The front end of a 550 W electric motor needs a shield that carries the shaft's front bearing and hangs the whole motor, 15 kg with its weight 120 mm behind the flange, on a gearbox. From the flange's face, positive into the motor, the frame begins at +29 with a 120 JS7 bore and four M5 threads at 60 mm sideways and 37.5 mm up and down from the axis. The 47 x 14 mm bearing lies from 11.2 to 25.2 and must be free to slide, with a 2.2 mm wave washer in front of it; a 20 x 35 x 7 mm seal lies from 1 to 8. The gearbox side is IEC 80 B5: flange 200, spigot 130 x 3.5 mm, four 12 mm holes on 165, against a flat face. The rotor runs 0.3 mm from the stator. Hose water must stay out. Make 4,000 yearly.

The rotor's gap is only 0.3 mm, so the bearing seat must be true to the frame. A lip of 119.96 mm enters the frame by 4 mm, and the 47 mm seat is bored from the same side.

The lip has 0.04 mm of play, and bare metal faces would let hose water through. So the lip and the 3.5 mm wide face round it get an unbroken bead of sealing compound before the frame is screwed on; the screws lie outside it.

The seat's shoulder is at 9 mm, which leaves exactly the washer's 2.2 mm. The seat runs on to 26 mm, past the bearing, so the outer ring can slide. Its wall is about 4.5 mm.

The gearbox's face lies flat on the flange, so the four frame screws are sunk 5.5 mm, for heads of 5 mm. They stand 70.8 mm from the axis, outside the 130 mm spigot. The motor's weight acts 91 mm behind the frame's joint; its 13.4 N m pulls each of the upper two with about 90 N.

A380, die-cast and then turned, keeps the part light. The flange is 11 mm thick, with radial pockets 6.5 mm deep that leave ribs and a 4.5 mm floor.

CAD program (CadQuery, mm):

```python
"""Flange shield."""

from math import atan2, cos, degrees, hypot, radians, sin, tan
import cadquery as cq

SIDES = (-1, 1)
DIAGONALS = (45, 135, 225, 315)
DRAFT = 1.5
STOCK = 0.5
PLAY = 0.04
LEAD_IN, LEAD_ANGLE = 0.6, 30  # the cone that the seal enters by
CLEAR = {4: 4.5, 5: 5.5, 6: 6.6, 10: 12}
B6204 = (20, 47, 14)
MOTOR_SEAL = (20, 35, 7)
MOTOR_X = 80
FLANGE_D = 200
FLANGE_PCD = 165
REGISTER_D = 130
REGISTER_H = 3.5
FLANGE_T = 11
FRAME_X = 109
BARREL_D = 127
STATOR_D = 120
FIN_PITCH = 12.5
FRONT_SCREWS = [(a * 60, b * 3 * FIN_PITCH) for a in SIDES for b in SIDES]
FRONT_HEAD = 5.5
LIP = 4
LIP_PLAY = PLAY  # filled with sealing compound at assembly, as is the face round the lip
SHIELD_L, FRONT_SHOULDER = FRAME_X - MOTOR_X, 9


def polar(radius, angle):
    return radius * cos(radians(angle)), radius * sin(radians(angle))


def bolt_circle(diameter, angles=DIAGONALS):
    return [polar(diameter / 2, a) for a in angles]


def lean(depth, angle=DRAFT):
    return depth * tan(radians(angle))


def solid(outline):
    return [(0, outline[0][1]), *outline, (0, outline[-1][1])]


def turned(points):
    """Revolves a half section (radius, height) about the plane's upright axis."""
    return cq.Workplane("XZ").polyline(points).close().revolve(360, (0, 0, 0), (0, 1, 0))


def lead_in(bore, z, way):
    """Eases the mouth of a bore that runs from z upward (1) or downward (-1)."""
    return turned(solid([(bore / 2 + LEAD_IN, z), (bore / 2 - LEAD_IN, z + way * lean(2 * LEAD_IN, 90 - LEAD_ANGLE))]))


def drill(places, diameter, depth):
    return cq.Workplane("XY").pushPoints(places).circle(diameter / 2).extrude(depth)


def cored(places, z, way, diameter, depth, draft=2):
    """Tapered pins that run from z upward (1) or downward (-1)."""
    pin = cq.Solid.makeCone(diameter / 2, diameter / 2 - lean(depth, draft), depth, cq.Vector(0, 0, 0), cq.Vector(0, 0, way))
    return cq.Workplane("XY", origin=(0, 0, z)).pushPoints(places).eachpoint(lambda loc: pin.moved(loc))


def sector(inner, outer, corner=2):
    """Rounded trapezoid between two (radius, half width)."""
    corners = [(inner[0], -inner[1]), (outer[0], -outer[1]), outer, inner, (inner[0], -inner[1])]
    return cq.Sketch().polygon(corners).vertices().fillet(corner)


SHIELD_MOUTH, SHIELD_HUB = 0.5, FRONT_SHOULDER + 17
SHIELD_NOSE = [(REGISTER_D / 2 - 0.5, -REGISTER_H), (REGISTER_D / 2, 0.5 - REGISTER_H), (REGISTER_D / 2, 0), (FLANGE_D / 2 + 1, 0)]
SHIELD_LIP = [(STATOR_D / 2 - 0.5, LIP), ((STATOR_D - LIP_PLAY) / 2, LIP - 0.5), ((STATOR_D - LIP_PLAY) / 2, 0)]


def flange_shield_casting():
    nose, seat, lip, hub, rim = -REGISTER_H - STOCK, SHIELD_L + STOCK, SHIELD_L + LIP + STOCK, SHIELD_HUB, FLANGE_D / 2
    shield = turned([(16.7, SHIELD_MOUTH), (22, SHIELD_MOUTH), (22.5, 5), (26, 5), (28, 7), (28.3, 11), (30, 13), (59, 13), (61, 11), (61.8, nose), (65.4, nose), (65.6, -STOCK),
                     (rim, -STOCK), (rim - 0.3, FLANGE_T - 1), (rim - 1.3, FLANGE_T), (66, FLANGE_T), (64, FLANGE_T + 2), (BARREL_D / 2, seat),
                     (60.6, seat), (60.4, lip), (57.9, lip), (57.3, 19), (55.5, 17), (30, 17), (28.3, 19),
                     (28, hub), (23.2, hub), (22.7, FRONT_SHOULDER + STOCK), (17.1, FRONT_SHOULDER + STOCK)])

    # screw bosses, each tied to the barrel by a web
    foot = FLANGE_T - 1
    height = seat - foot
    spread = 2 * lean(height)
    for x, y in FRONT_SCREWS:
        web = (
            cq.Workplane("XY", origin=(0.95 * x, 0.95 * y, foot))
            .slot2D(0.1 * hypot(x, y) + 6 + spread, 6 + spread, degrees(atan2(y, x)))
            .extrude(height, taper=DRAFT)
        )
        shield = shield.union(web)
    shield = shield.union(cored(FRONT_SCREWS, foot, 1, 10 + spread, height, DRAFT))

    pocket = cq.Workplane("XY", origin=(0, 0, -STOCK)).placeSketch(sector((67, 3.2), (93.5, 5.4))).extrude(7, taper=4)
    for angle in range(0, 360, 10):
        shield = shield.cut(pocket.rotate((0, 0, 0), (0, 0, 1), angle))  # pockets

    shield = shield.union(cored(bolt_circle(FLANGE_PCD), -STOCK, 1, 19, 7, -4))
    shield = shield.union(cored(FRONT_SCREWS, -STOCK, 1, 15, 7, -4))
    shield = shield.cut(cored(bolt_circle(FLANGE_PCD), -STOCK, 1, 11.5, FLANGE_T - 2, 3))
    shield = shield.cut(cored(FRONT_SCREWS, -STOCK, 1, 10.2, FRONT_HEAD + STOCK, 4))
    return shield.cut(cored(FRONT_SCREWS, seat, -1, 5, 19))


envelope = turned(solid([*SHIELD_NOSE, (FLANGE_D / 2 + 1, SHIELD_L), *[(r, SHIELD_L + z) for r, z in SHIELD_LIP[::-1]]]))  # IEC 80 B5 motor
bearing_seat = cq.Workplane("XY", origin=(0, 0, FRONT_SHOULDER)).circle(B6204[1] / 2).extrude(SHIELD_L - FRONT_SHOULDER)
seal_bore = cq.Workplane("XY").circle(MOTOR_SEAL[1] / 2).extrude(SHIELD_L + LIP + 1, both=True)

result = (
    flange_shield_casting()
    .intersect(envelope)
    .cut(bearing_seat)
    .cut(seal_bore)
    .cut(lead_in(MOTOR_SEAL[1], SHIELD_MOUTH, 1))
    .cut(drill(bolt_circle(FLANGE_PCD), CLEAR[10], FLANGE_T))
    .cut(drill(FRONT_SCREWS, CLEAR[5], SHIELD_L))
)
```
